Two parallel links swing a soft gripper finger, and this part connects them to it. The first link's Ø4 pin is the datum, with x away from the other finger and y toward the fingertip. The second pin is at (15, −15). Each link ends in a fork with a slot 6.2 mm wide, and each pin turns in a polymer bush, 6 outside and 6 long, that this part holds. The finger has a pocket from x = 6 to 12, 6 mm thick and reaching to y = 28.3, and is held from the outside by M3 screws at y = 14 and 23. Its tip, at y = 95, may be pushed with up to 49 N along x. 2,000 a year are wanted.

Forks, bushes and pocket all agree on 6 mm, so this is a flat part. I laser-cut it from 6 mm 6061-T6 plate, then bore the two bush seats on the mill, because the links' parallel motion depends on their spacing, and tap the finger's threads in a jig. It is tumbled and black anodised.

Round the Ø6 bush seats the eyes have a radius of 5.5, which leaves 2.5 mm of wall. A straight arm joins them, and a 6 × 6 mm tang runs from there to y = 28.

The weakest place is the tang at the first screw, where the M3 thread takes half its thickness. With 49 N at the tip, the moment there is at most 49 × 81 = 4,000 N mm, or about 220 MPa. That stays under this alloy's yield, with little reserve.

The model, in CadQuery:

```python
"""Finger carrier."""

import math
import cadquery as cq

CRANK_PIVOT = (35, 59)
LINK_PIVOT = (20, 74)
LINK_W = 12
TONGUE_T = 6
BUSH_D = 6
CARRIER_SPAN = tuple(a - b for a, b in zip(CRANK_PIVOT, LINK_PIVOT))
TANG = (6, 12, 28)
FINGER_SCREWS = (14, 23)
SCREW_D = 3
TAP_DEPTH = 7

(near, far, end), (x, y), r = TANG, CARRIER_SPAN, (LINK_W - 1) / 2
cut = r * math.tan(math.radians(22.5))
s = r * math.sin(math.radians(45))

carrier = (
    cq.Workplane("XY", origin=(0, 0, -TONGUE_T / 2))
    .moveTo(0, r)
    .lineTo(near, r)
    .lineTo(near, end)
    .lineTo(far, end)
    .lineTo(far, r + cut - far)
    .lineTo(x + s, y + s)
    .threePointArc((x + s, y - s), (x - s, y - s))
    .lineTo(-s, -s)
    .threePointArc((-r, 0), (0, r))
    .close()
    .extrude(TONGUE_T)
)

# Rounded corners of the tang
carrier = carrier.edges("|Z and >Y").fillet(1)
carrier = carrier.edges("|Z").edges(cq.selectors.NearestToPointSelector((near, r, 0))).fillet(1.7)
carrier = carrier.edges("|Z").edges(cq.selectors.NearestToPointSelector((far, r + cut - far, 0))).fillet(3)

# Reamed holes for the bushes
bushes = (
    cq.Workplane("XY", origin=(0, 0, -TONGUE_T))
    .pushPoints([(0, 0), CARRIER_SPAN])
    .circle(BUSH_D / 2)
    .extrude(2 * TONGUE_T)
)

# Tapped holes for the finger screws, through the tang
screws = (
    cq.Workplane("YZ", origin=(far, 0, 0))
    .pushPoints([(screw_y, 0) for screw_y in FINGER_SCREWS])
    .circle(SCREW_D / 2)
    .extrude(-TAP_DEPTH)
)

result = carrier.cut(bushes).cut(screws)
```
